A plasma torch holds its arc on the axis by spinning the air round the electrode. The part that starts the spin is wanted.

- It sits on an M8 stud, between a head 14 in diameter behind it and an electrode 15 in diameter in front. Tightening the electrode to 3 N m clamps it.
- The stud is 16 long, and the electrode needs at least 9 of it.
- Around it is a ceramic sleeve with a 21 mm bore. All air should pass through the part, not round it.
- Flow is up to 50 l/min of free air, with little loss of pressure: an orifice of 1.13 mm² upstream must go on setting the flow.
- The electrode's foot is hot, and current of 0.45 A passes through the clamped faces.
- Production: 500 a year.

Air can pass only in the ring between the 15 mm electrode and the 21 mm sleeve. Six 1.4 mm holes lie there on a radius of 8.2 mm, tilted 40° sideways. The tilt carries their mouths slightly outward, so both electrode and head leave them open.

Together they have 6 × 1.54 = 9.2 mm², eight times the orifice, so the orifice still sets the flow. At 50 l/min the air leaves at about 0.00083/0.0000092 = 90 m/s, of which the tilt turns 58 m/s into spin.

The ring is 6 mm thick, which guides the air and leaves 10 mm of stud to the electrode. Its outside is 20.9 mm, 0.05 mm clear all round; a little air slips past there unspun. Small chamfers ease it into the sleeve.

Free-cutting brass conducts, stands the clamping and lets a small drill enter at a slant. The ring is turned, and a jig with long bushes guides the drill.

The model, in build123d:

```python
"""Swirl ring."""

from build123d import *

CUT = Mode.SUBTRACT
SLIP = 0.1
CERAMIC_BORE = 21
SWIRL_T = 6
SWIRL_HOLES = 6
SWIRL_HOLE_D = 1.4
SWIRL_R = 8.2
SWIRL_ANGLE = 40
ELECTRODE_THREAD = 8

with BuildPart() as ring:
    Cylinder((CERAMIC_BORE - SLIP) / 2, SWIRL_T)
    chamfer(ring.edges().filter_by(GeomType.CIRCLE), 0.3)
    Hole((ELECTRODE_THREAD + SLIP) / 2)
    with PolarLocations(SWIRL_R, SWIRL_HOLES):
        Cylinder(SWIRL_HOLE_D / 2, 2 * SWIRL_T, rotation=(SWIRL_ANGLE, 0, 0), mode=CUT)

result = ring.part
```
